A ramp of 10 mm rods stands on a launcher and queues basketballs. One of these on each side joins its rods and bolts it down.

Datum: the front bolt; (rearward, up).
- bolts: M6 at (0, 0) and (210, 0)
- rear rod, along the inner face: through (175, 142), falling 5 degrees forward to (-35, 124); from (186, 143) rearward it curves up at 265 mm radius
- holder rod, along the inner face: from (-75, 19), rising 18 degrees forward
- hoop: a rod that passes through crosswise at (125, 143)
- gate: a 12 mm pin at (153, 91), in line with the other side
- display arm: a 22 mm tube ending at (235, 116), with a cable inside that needs 18 mm and comes back out through the side at (85, 49)

The two sides stand 180 mm apart. Somebody may lean on the ramp's top, 821 mm up, with 100 N. Indoors; 2,000 a year, right and left.

Leaning on the top gives 100 N × 0.821 m = 82 N m. The worst way is sideways: over the 180 mm between the sides, with two bolts each, that is about 230 N a bolt, so 4 mm S235 is plenty. The shape follows from the rods.

The upper edge runs along the rear rod and climbs with its curve, which allows a long weld. A nose at the front reaches along the holder rod for some 71 mm. A notch 10.3 mm wide, open at the top, lets the hoop's rod pass.

Laser cutting gives all this in one flat blank, and the same blank fits both sides. The gate's holes, 12.1 mm, are reamed through both sides after welding, because welding would pull them out of line. The model shows them finished; the blank must be cut with 11.5 mm holes there, which leaves the reamer 0.3 mm a side. The 18 mm hole passes the display's cable. A window of 85 x 45 mm lies above the bolts and lets the cable back out.

The model, in FreeCAD:

```python
"""Ramp cheek, seen from the side: x runs rearward and y up, and the front bolt lies at (-45, 556)."""

import FreeCAD as App
import Part
from FreeCAD import Vector
from math import cos, radians, sin, sqrt, tan

CLEAR = {3: 3.4, 4: 4.5, 5: 5.5, 6: 6.6, 8: 9, 10: 11}  # clearance holes for metric screws
ROD = 10


def sind(angle):
    return sin(radians(angle))


def cosd(angle):
    return cos(radians(angle))


def polar(centre, radius, angle):
    return (centre[0] + radius * cosd(angle), centre[1] + radius * sind(angle))


RAIL_Z = 556
CHEEK_T = 4
CHEEK_BOLT_Y = (-45, 165)
PIN_D = 12
BALL_D = 238
RAIL_X = 85
RUN_OUT = 5
SEAT = sqrt((BALL_D / 2 + ROD / 2) ** 2 - RAIL_X**2)  # from a ball's centre down to the line of two rails
BALL_2 = (122, 788)
HOOP_Y = 80
CABLE_HOLE = 18
DISPLAY_ARM_FOOT = (190, 672)
GATE_AT = (108, 647)


def outline(*corners):
    """A face through rounded corners (x, y, radius)."""
    points = [Vector(x, y, 0) for x, y, radius in corners]
    arcs = []
    for i, (x, y, radius) in enumerate(corners):
        corner = points[i]
        back = (points[i - 1] - corner).normalize()
        ahead = (points[(i + 1) % len(points)] - corner).normalize()
        half = back.getAngle(ahead) / 2
        reach = radius / tan(half)
        middle = corner + (back + ahead).normalize() * (radius / sin(half) - radius)
        arcs.append((corner + back * reach, middle, corner + ahead * reach))
    edges = []
    for i, (start, middle, end) in enumerate(arcs):
        edges.append(Part.Arc(start, middle, end).toShape())
        edges.append(Part.LineSegment(end, arcs[(i + 1) % len(arcs)][0]).toShape())
    return Part.Face(Part.Wire(edges))


def holes(d, *places):
    """Cutters for round holes."""
    return [Part.makeCylinder(d / 2, CHEEK_T, Vector(x, y, 0)) for x, y in places]


def meet(a, angle_a, b, angle_b):
    """Where two lines in the side view cross."""
    return polar(a, ((b[0] - a[0]) * sind(angle_b) - (b[1] - a[1]) * cosd(angle_b)) / sind(angle_b - angle_a), angle_a)


CHEEK_BOLTS = [(y, RAIL_Z) for y in CHEEK_BOLT_Y]


def window(y0, y1, z0, z1, radius=15):
    """Cutter for a rounded opening."""
    face = outline((y0, z0, radius), (y1, z0, radius), (y1, z1, radius), (y0, z1, radius))
    return face.extrude(Vector(0, 0, CHEEK_T))


RUN_OUT_SEAT = polar(BALL_2, SEAT, RUN_OUT - 90)
HOOP_FOOT = meet(RUN_OUT_SEAT, RUN_OUT, (HOOP_Y, 0), 90)[1]


def make_ramp_cheek():
    low = RAIL_Z - 11
    cheek = outline(
        (-192, 600, 5),
        (-176, 574, 10),
        (-70, low, 10),
        (195, low, 10),
        (215, 670, 40),
        (266, 745, 4),
        (190, 706, 200),
        (-82, 684, 15),
        (-95, 600, 20),
    ).extrude(Vector(0, 0, CHEEK_T))
    slot_w = ROD + 0.3
    slot_y = HOOP_FOOT + 10
    cutters = [window(HOOP_Y - slot_w / 2, HOOP_Y + slot_w / 2, slot_y - 27 / 2, slot_y + 27 / 2, 2)]
    cutters += holes(CLEAR[6], *CHEEK_BOLTS)
    cutters += holes(CABLE_HOLE, DISPLAY_ARM_FOOT)
    cutters += holes(PIN_D + 0.1, GATE_AT)
    cutters.append(window(-10, 75, 585, 630))
    return cheek.cut(cutters)


result = make_ramp_cheek()
Part.show(result)
```
